- Covers a pair of live supply clamps against rain (IP65) and fingers. It is opened by drawing it back along the cables, by hand.
- Datum: outer face of the case wall, x outward; z from the mounting plane; y from the middle; mm.
- It closes on a plastic collar, 59.6 × 32.2, centred at z 18.6, corner radii 4 above and 8 below, x 1.35 to 5.4. From there to x 7.8 a lip stands 1.2 proud all round.
- Clamps and barriers reach to z 34. The barrier between the clamps ends at x 31, the clamps' copper bars at x 27.8 and y ±19.7, the outer walls at x 23.5 and y ±22.2.
- Two cables, each 9.7 to 16 across, leave at 25° towards −y, at z 20.5, and must be able to flex.
- A casting 7.5 high runs outward beyond y −32. Elsewhere the host's surface is at z −2.
- 50,000 a year.

It must stretch over a lip and stay outdoors for years, which points to EPDM rubber, 2 mm thick at the hood.

The hood's hollow is 0.6 mm smaller than the collar all round. Its front touches the corner of the bar on the −y side by 0.2 mm, and the rubber gives way there. A groove 2 mm wide takes the 2.4 mm lip, so its flanks pinch the lip even along the flat sides, where stretch alone presses little. Two beads stiffen the mouth; the second, 5.2 mm wide, backs the groove.

A sleeve leaves the hood at 25°. Its seven ribs, 2.4 mm deep at 5.2 mm pitch, let the cables flex, and they shrink slightly towards the end.

The cuff has two 15 mm bores, 18 mm apart. At the inner end of each, a lip 1 mm thick with a 9 mm hole stretches over any cable from 9.7 mm up. The cuff's rim keeps a cable tie from slipping off. The tie is cut before the boot is drawn back, and renewed afterwards. A round grip on the side helps to pull.

It is pressed between two mould halves over a mandrel and stripped off along the sleeve; two pins form the bores.

The model, in FreeCAD:

```python
"""Input boot."""

import math

import FreeCAD as App
import Part
from FreeCAD import Vector

LENGTH = 202
IN_Z = 20.5
IN_LIP_X = 5.4
IN_LIP_W = 2.4
IN_LIP = 1.2
COLLAR = dict(width=59.6, height=32.2, z=18.6, above=4, below=8)
HOOD = [(-5, -33), (28, -33), (29.7, -18), (43.5, 15.5), (26.5, 26.5), (-5, 33.5)]
BOOT_X, BEAD_XS, BEAD_WS, GRIP_X, GRIP_R = 1.5, (3.2, 6.6), (2.8, 5.2), 17, 7
RUBBER = 2
STRETCH = 0.6
PINCH = 0.2
CABLE_D, CABLE_PITCH, CABLE_LIP_D, CABLE_LIP_T = 15, 18, 9, 1  # for cables of 35 to 70 mm2, 9.7 to 16 across
SLEEVE_AT, SLEEVE_ANGLE, SLEEVE_SIZE, SLEEVE_R = (35, -3.5), -25, (50, 29), 10.5
RIBS, RIB_X, RIB_PITCH, RIB_DEPTH, RIB_TAPER = 7, -1.6, 5.2, 2.4, 0.15
CUFF, CUFF_L, CUFF_RIM = (40, 22), 10, 3.5
CUFF_X = RIBS * RIB_PITCH + RIB_X
TIE_T = 1.2


def section(x, inset, width, height, z, above, below):
    """An upright oblong about height z, with the radii of its corners above and below."""
    y_half, z_half = width / 2 - inset, height / 2 - inset
    above, below = max(above - inset, 0.8), max(below - inset, 0.8)
    arcs = []
    for sy, sz, r in (1, 1, above), (-1, 1, above), (-1, -1, below), (1, -1, below):
        centre = Vector(x, sy * (y_half - r), z + sz * (z_half - r))
        middle = centre + Vector(0, sy * r * math.sqrt(0.5), sz * r * math.sqrt(0.5))
        ends = [centre + Vector(0, sy * r, 0), centre + Vector(0, 0, sz * r)]
        if sy != sz:
            ends.reverse()
        arcs.append((ends[0], middle, ends[1]))
    edges = []
    for arc, following in zip(arcs, arcs[1:] + arcs[:1]):
        edges.append(Part.Arc(*arc).toShape())
        edges.append(Part.makeLine(arc[2], following[0]))
    return Part.Wire(edges)


def sleeve(wall):
    """The ribbed sleeve along x; less a wall, its hollow."""
    stations = [(RIB_X + k * RIB_PITCH / 2, RIB_DEPTH * (1 - k % 2) + k * RIB_TAPER / 2 + wall) for k in range(2 * RIBS + 1)]
    outlines = [
        section(x, inset, *SLEEVE_SIZE, 0, SLEEVE_R, SLEEVE_R)
        for x, inset in [(-4, stations[0][1]), *stations[:-1 if wall else None]]
    ]
    bellows = Part.makeLoft(outlines, True, True)
    end = stations[-3][0] + (not wall) * 3
    ridges = [
        e
        for e in bellows.Edges
        if abs(e.Vertexes[0].X - e.Vertexes[-1].X) < 1e-6 and 0 < e.Vertexes[0].X < end + 0.01
    ]
    return bellows.makeFillet(1.3, ridges)


SLEEVE = App.Placement(Vector(*SLEEVE_AT, IN_Z), App.Rotation(Vector(0, 0, 1), SLEEVE_ANGLE))


def along_sleeve(shape):
    """Puts a shape made along x in line with the sleeve."""
    shape.Placement = SLEEVE
    return shape


def hood(wall):
    """The hood's plan, rounded to the collar's section; less a wall, its hollow."""
    plan = Part.Face(Part.makePolygon([Vector(x, y, 0) for x, y in HOOD + HOOD[:1]]))
    if wall:
        plan = plan.makeOffset2D(-wall, 2)  # sharp corners
    rounded = Part.Face(section(BOOT_X, wall + STRETCH - RUBBER, **COLLAR)).extrude(Vector(LENGTH / 2, 0, 0))
    return plan.extrude(Vector(0, 0, 2 * IN_Z)).common(rounded)


def boot_room():
    """The hollow of hood and sleeve. Its mouth has a lead-in, and its groove is narrower than the collar's lip, so that the flanks seal along the flats too"""
    lead_in = Part.makeLoft(
        [
            section(BOOT_X, STRETCH - IN_LIP, **COLLAR),
            section(BOOT_X + 1.8, STRETCH - IN_LIP + 1.8 * math.tan(math.radians(35)), **COLLAR),
        ],
        True,
        True,
    )
    groove = Part.Face(section(IN_LIP_X + PINCH, STRETCH - IN_LIP, **COLLAR)).extrude(
        Vector(IN_LIP_W - 2 * PINCH, 0, 0)
    )
    return hood(RUBBER).fuse(lead_in).fuse(groove).fuse(along_sleeve(sleeve(RUBBER + 0.4)))


def cable_bores():
    """At the inner end of each, a thin lip stretches over the cable and seals on it."""
    bores = []
    for d, depth in (CABLE_D, CUFF_L + RIB_PITCH / 2 - CABLE_LIP_T), (CABLE_LIP_D, CUFF_L + RIB_PITCH / 2):
        for y in (-CABLE_PITCH / 2, CABLE_PITCH / 2):
            bores.append(Part.makeCylinder(d / 2, depth, Vector(CUFF_X + CUFF_L, y, 0), Vector(-1, 0, 0)))
    return along_sleeve(bores[0].multiFuse(bores[1:]))


boot = hood(0)
for x, width in zip(BEAD_XS, BEAD_WS):  # two beads round its mouth; the second backs the groove and runs out into the hood
    inset = STRETCH - RUBBER - 0.9
    slope = width / 2 * math.tan(math.radians(20))
    bead = Part.makeLoft(
        [
            section(x - width / 2, inset + slope, **COLLAR),
            section(x, inset, **COLLAR),
            section(x + width / 2, inset + slope, **COLLAR),
        ],
        True,
        True,
    )
    boot = boot.fuse(bead)
boot = boot.fuse(  # round grip on its side
    Part.makeCone(
        GRIP_R,
        GRIP_R - 3.5 * math.tan(math.radians(15)),
        3.5,
        Vector(GRIP_X, -(COLLAR["width"] / 2 + RUBBER / 2), IN_Z),
        Vector(0, -1, 0),
    )
)
boot = boot.fuse(along_sleeve(sleeve(0)))
for x, length, grow in (CUFF_X, CUFF_L, 0), (CUFF_X + CUFF_L - CUFF_RIM, CUFF_RIM, 2 * TIE_T):  # cuff, with a rim that keeps the tie on
    y, r = (CUFF[0] - CUFF[1]) / 2, (CUFF[1] + grow) / 2
    slot = Part.Wire(
        [
            Part.makeLine(Vector(x, -y, -r), Vector(x, y, -r)),
            Part.Arc(Vector(x, y, -r), Vector(x, y + r, 0), Vector(x, y, r)).toShape(),
            Part.makeLine(Vector(x, y, r), Vector(x, -y, r)),
            Part.Arc(Vector(x, -y, r), Vector(x, -y - r, 0), Vector(x, -y, -r)).toShape(),
        ]
    )
    boot = boot.fuse(along_sleeve(Part.Face(slot).extrude(Vector(length, 0, 0))))
boot = boot.cut(boot_room()).cut(cable_bores()).removeSplitter()

result = boot
Part.show(result)
```
